Design the insert that guides water to a pool cleaner's rocking valve. It must choke 100 L/min to a drop of about 10 kPa and aim the stream at whichever port is open. It also carries the valve when the pump is off.

Take the valve's axis as datum, x toward the hose, z up.
- Chamber: seats slope down and away at 18.5° and 68.5° from a pocket of 4.02 mm radius. It is 47.4 mm wide at the axis and 50 mm wide 92 mm below. At its sides, its front wall leans from x -114, z -81 to x -90, z -21. Each seat has a port, from about 18 to 60 mm from the axis.
- Valve: a 25° wedge of 86 mm radius, 38 wide, with 4 mm stubs from 20.9 to 23.3 mm either side. It goes in first.
- Screw boss: 7.2 mm, facing down at x -106, z -73.5, for a 3.5 mm screw.
- Side windows: x -105 to -64, z -81 to -64. Most of the water should come from below instead.
- Floor of the room: z -94.

Sand and chlorine throughout.

Two side plates, a shelf and a curved wall make one ASA moulding, with a single slide for the upper opening.

**Choke.** The wall runs at 87.5 mm radius, 1.5 mm from the valve's end, so little water goes round it. It has an opening of about 24 mm near each seat. In the slanting wall that is some 470 mm², but its edge is sharp, so the stream narrows to about 0.62 of it, 290 mm². The gap round the valve's end passes roughly as much as another 50. Through 340 mm², 100 L/min runs at 4.9 m/s: 12 kPa of velocity head. The stream regains a little of that as it spreads, so about 10 is lost.

**Location.** The plates' edges bear in the V of the seats. That fixes the part, so its one screw gets a coarse 4.2 mm hole.

**Stiffness.** Suction could bow the plates onto the valve. Between 12 and 66 mm from the axis their edges are relieved by 0.6 mm, which lets the same suction in behind them.

**Cradles.** These are open on the upper side, so the part slides up under the stubs of a valve already in place.

**Windows.** The plates end partway down them and leave a low slot at the foot.

The part in CadQuery (millimetres):

```python
"""Baffle. Two side plates, joined by a screwed shelf and by a curved wall round the hammer's end. An opening in that wall aims a jet at each port, and the
jet's suction draws the hammer off the other seat. The plates bear in the V of the seats, carry the hammer's stubs in cradles
and screen the windows, so that some 70 % of the water comes along the floor.
The hammer is the rocking valve. The origin lies on the pool's floor, not on the valve's axis, which is at x 74.95, z 110.95; x runs toward the hose and z up."""

import math
import cadquery as cq

LEAN, AXIS_Z = 45, 36
HAMMER_U = 106
HAMMER_NOSE_R = 4
HAMMER_R = 86
HAMMER_WEDGE, HAMMER_SWING = 25, 25
STUB_D, STUB_PLAY = 4, 0.4  # play all round, so that the hammer finds its seats
LOWER_SEAT = 68.5  # slope to the floor
UPPER_SEAT = LOWER_SEAT - HAMMER_WEDGE - HAMMER_SWING
POCKET_R = HAMMER_NOSE_R + 0.02
CHAMBER_HALF, CHAMBER_DRAFT = 24.9, 0.8
FLANGE_R = 61
FLANGE_UNDER = 26.5
FLANGE_TOP = 30
NOSE_TOP = 90
WINDOW_FRONT = 11
BAFFLE_T, BAFFLE_PLAY, BAFFLE_DRAFT, CRADLE_T = 2.5, 0.25, 0.55, 2.2
BAFFLE_Z, BAFFLE_SCREW_X, SHELF_SPAN = FLANGE_TOP + 5, -31, (-37, -24)  # its underside leaves a slot at the foot of each window
HEEL_Z, HEEL_X, BAFFLE_CROWN_X = 19, 29, -11
BAFFLE_V_R, BAFFLE_HOLE_D = HAMMER_NOSE_R, 4.2  # its edges bear on both seats, which locate it, so its screw has a coarse hole
BAFFLE_R = HAMMER_R + 1.5  # inside its curved wall, where sand passes the hammer's end
BAFFLE_FILLET = 1.2
RELIEF_SPAN, RELIEF_DEPTH, RELIEF_RAMP = (12, 66), 0.6, 2.5  # along each seat from the apex
OPENING_D, OPENING_ANGLE = 24, 8  # narrower than the 28 mm bore of the tubes beyond the ports; the angle counts from each seat
BOSS_D = 7.6
DISC_R = 200


def tan(degrees):
    return math.tan(math.radians(degrees))


def toward(start, slope, length):
    """The point that lies length from start, at a slope to the first axis."""
    return start[0] + length * math.cos(math.radians(slope)), start[1] + length * math.sin(math.radians(slope))


def side(u, v=0):
    """x and z of a place u along and v across a line that rises at LEAN from x 0, z AXIS_Z and meets the hammer's axis."""
    return toward(toward((0, AXIS_Z), LEAN, u), LEAN + 90, v)


def spot(xz, y=0):
    return xz[0], y, xz[1]


def heading(slope):
    return spot(toward((0, 0), slope, 1))


APEX = side(HAMMER_U)
CRADLE_HALF = CHAMBER_HALF - (APEX[1] - FLANGE_UNDER) * tan(CHAMBER_DRAFT) - BAFFLE_PLAY  # over the baffle's sides, at the apex


def prism(plane, half, *points):
    """A closed outline through points, extruded by half to each side of its plane."""
    return cq.Workplane(plane).workplane(offset=-half).polyline(points).close().extrude(2 * half)


def wedge(apex, radius, upper, lower, length):
    """A wedge right across the chamber, between two slopes that touch a round nose about apex."""
    middle, half = (upper + lower) / 2, (lower - upper) / 2
    point = toward(apex, middle, radius / math.sin(math.radians(half)))
    touch = radius / tan(half)
    return (
        cq.Workplane("XZ")
        .workplane(offset=-CHAMBER_HALF)
        .moveTo(*toward(point, upper, -length))
        .lineTo(*toward(point, upper, -touch))
        .threePointArc(toward(apex, middle, radius), toward(point, lower, -touch))
        .lineTo(*toward(point, lower, -length))
        .close()
        .extrude(2 * CHAMBER_HALF)
    )


BAFFLE_FOOT = ((SHELF_SPAN[0], BAFFLE_Z), (WINDOW_FRONT + 3, BAFFLE_Z), (HEEL_X, HEEL_Z))  # its lower edge, from the chamber's front wall back
BAFFLE_TOP = APEX[1] + POCKET_R
OPENINGS = ((UPPER_SEAT + OPENING_ANGLE, (-1, 0, 0)), (LOWER_SEAT - OPENING_ANGLE, (0, 0, -1)))  # slope from the apex, way out


def about_apex(radius):
    return cq.Workplane("XZ").workplane(offset=-CHAMBER_HALF).center(*APEX).circle(radius).extrude(2 * CHAMBER_HALF)


def baffle_blank():
    """The baffle's side outline, right across the chamber."""
    return wedge(APEX, BAFFLE_V_R, UPPER_SEAT, LOWER_SEAT, 260).intersect(
        prism("XZ", CHAMBER_HALF, *BAFFLE_FOOT, (2 * FLANGE_R, HEEL_Z), (2 * FLANGE_R, BAFFLE_TOP), (BAFFLE_CROWN_X, BAFFLE_TOP), (BAFFLE_CROWN_X + 0.5, NOSE_TOP - 4))
    )


def baffle_mouth():
    """The room under the baffle's curved wall, which widens toward the inlet."""
    edge, low = SHELF_SPAN[1], HEEL_Z - 1
    narrow = CRADLE_HALF - CRADLE_T - (BAFFLE_TOP - NOSE_TOP) * tan(BAFFLE_DRAFT)
    wide = narrow + (NOSE_TOP - low) * tan(BAFFLE_DRAFT)
    return (
        prism("YZ", DISC_R, (-wide, low), (wide, low), (narrow, NOSE_TOP), (-narrow, NOSE_TOP))
        .intersect(prism("XZ", CHAMBER_HALF, (edge, 0), (FLANGE_R, 0), (FLANGE_R, BAFFLE_TOP), (edge + 6, BAFFLE_TOP), (edge, BAFFLE_Z + BAFFLE_T)))
        .cut(about_apex(BAFFLE_R + BAFFLE_T))
    )


def baffle_opening(slope, way):
    """An opening that is round in the baffle's slanting wall; it widens along its way, out toward the inlet."""
    centre = toward(APEX, slope, -BAFFLE_R - BAFFLE_T / 2)
    radius, length = OPENING_D / 2, HAMMER_R + OPENING_D / 2
    wide = radius + length * tan(BAFFLE_DRAFT)
    return (
        cq.Workplane(cq.Plane(spot(centre), (0, 1, 0), way))
        .workplane(offset=-OPENING_D / 2)
        .ellipse(radius, radius - 1)
        .workplane(offset=length)
        .ellipse(wide, wide - 1)
        .loft(ruled=True)
        .cut(about_apex(BAFFLE_R))
    )


def boss_gap():
    """The upper opening runs out at the wall's edge, where the screw's boss passes as the baffle goes in."""
    spread = 2 * HAMMER_R * tan(BAFFLE_DRAFT)
    return (
        cq.Workplane("YZ", origin=(0, 0, NOSE_TOP - 5))
        .rect(BOSS_D + 1, 10)
        .workplane(offset=-HAMMER_R)
        .rect(BOSS_D + 1 + spread, 10 + spread)
        .loft(ruled=True)
        .cut(about_apex(BAFFLE_R))
    )


def edge_relief(seat, hand):
    """A shallow step in the plates' edges along a seat. It lets the suction in behind the plates, so that they don't bow onto the hammer."""
    start, end = RELIEF_SPAN
    edge = cq.Plane(spot(toward(APEX, seat + hand * 90, BAFFLE_V_R)), heading(seat + 180), (0, hand, 0))
    return prism(edge, CHAMBER_HALF, (start - RELIEF_RAMP, RELIEF_DEPTH), (start + RELIEF_RAMP, -RELIEF_DEPTH), (end - RELIEF_RAMP, -RELIEF_DEPTH), (end + RELIEF_RAMP, RELIEF_DEPTH))


lean, cradle = (BAFFLE_TOP - HEEL_Z) * tan(BAFFLE_DRAFT), STUB_D / 2 + STUB_PLAY
inner, low = CRADLE_HALF - CRADLE_T, HEEL_Z - 1
baffle = baffle_blank().intersect(
    prism("YZ", DISC_R, (-CRADLE_HALF - lean, low), (CRADLE_HALF + lean, low), (CRADLE_HALF, BAFFLE_TOP), (-CRADLE_HALF, BAFFLE_TOP))
)

# The hammer's room widens toward the nose, so that grit passes
shelf = cq.Workplane(origin=(SHELF_SPAN[1] - FLANGE_R / 2, 0, BAFFLE_T + BAFFLE_Z / 2)).box(FLANGE_R, FLANGE_R, BAFFLE_Z)
wall = about_apex(BAFFLE_R + BAFFLE_T).cut(about_apex(BAFFLE_R))
room = (
    prism("YZ", DISC_R, (lean - inner, low), (inner - lean, low), (inner, BAFFLE_TOP), (-inner, BAFFLE_TOP))
    .cut(shelf)
    .cut(wall)
)
baffle = baffle.cut(room).cut(baffle_mouth())
baffle = baffle.edges("%ELLIPSE").sort(lambda e: e.Length())[-4:].fillet(BAFFLE_FILLET)
for seat, hand in ((UPPER_SEAT, 1), (LOWER_SEAT, -1)):
    baffle = baffle.cut(edge_relief(seat, hand))
for slope, way in OPENINGS:
    baffle = baffle.cut(baffle_opening(slope, way))
baffle = baffle.cut(boss_gap())
baffle = baffle.cut(
    cq.Workplane(origin=(BAFFLE_SCREW_X, 0, BAFFLE_Z - 2 * BAFFLE_T)).circle(BAFFLE_HOLE_D / 2).extrude(4 * BAFFLE_T)
)
baffle = baffle.cut(wedge(APEX, cradle, LEAN + 165, LEAN + 228, 20))

result = baffle
```
